Motors wait in damp stores and half-built machines before their data cable is fitted, and until then the RJ45 socket must stay dry and clean. The socket lies in a metal collar with a rounded rectangular outside, 21.6 x 18.8 mm at its root and about 0.2 mm less at the mouth, with 3 mm corners. From the mouth back, the collar has a short lead-in and a smooth band that together measure 3.7 mm; then comes a groove for the plug's catches, which can't seal. The cover is taken off once, by hand and without tools, perhaps with gloves on, and it must not fall off in the parcel. We need 20,000 a year.

A rubber cap that is smaller than the collar seals and holds by its own stretch, so it needs no clip. NBR is cheap and stands damp and oil, and the cap is pressed in a simple two-part mould.

The inside measures 20.8 x 18.0 mm, so the rubber is stretched by 3 to 4 % on the smooth band. It reaches 3.6 mm over the collar and stops just short of the catch groove, where it would lose its seal. A 0.5 mm chamfer at the mouth helps it on.

Skin and walls are 1.2 mm thick, which adds little to the motor's length. A tab 8 mm wide stands 6 mm past one edge, in the plane of the skin. A gloved finger can pull it, and the cap then peels off from that edge. The mould parts at the tab.

CAD program (CadQuery, mm):

```python
"""Socket cap. Keeps the socket tight until its cable is plugged in; z runs from the shroud's end toward the case."""

import cadquery as cq

SHROUD_SIZE = (21.6, 18.8)
SHROUD_CORNER = 3
CAP_GRIP, CAP_DEPTH, CAP_SKIN, CAP_TAB = 0.4, 3.6, 1.2, (8, 6)  # the socket's rubber cap

inside = [size - 2 * CAP_GRIP for size in SHROUD_SIZE]
cap = (
    cq.Workplane("XY", origin=(0, 0, -CAP_SKIN))
    .box(*[size + 2 * CAP_SKIN for size in inside], CAP_SKIN + CAP_DEPTH, centered=(True, True, False))
    .edges("|Z")
    .fillet(SHROUD_CORNER - CAP_GRIP + CAP_SKIN)
)
tab = (
    cq.Workplane("XY", origin=(0, inside[1] / 2 + CAP_SKIN, -CAP_SKIN))
    .box(CAP_TAB[0], 2 * CAP_TAB[1], CAP_SKIN, centered=(True, True, False))
    .edges("|Z")
    .fillet(CAP_TAB[0] / 2 - 1)
)
pocket = (
    cq.Workplane("XY")
    .box(*inside, CAP_DEPTH, centered=(True, True, False))
    .edges("|Z")
    .fillet(SHROUD_CORNER - CAP_GRIP)
)
cap = cap.union(tab).cut(pocket)
cap = cap.newObject(cap.faces(">Z").val().innerWires()[0].Edges()).chamfer(0.5)

result = cap
```
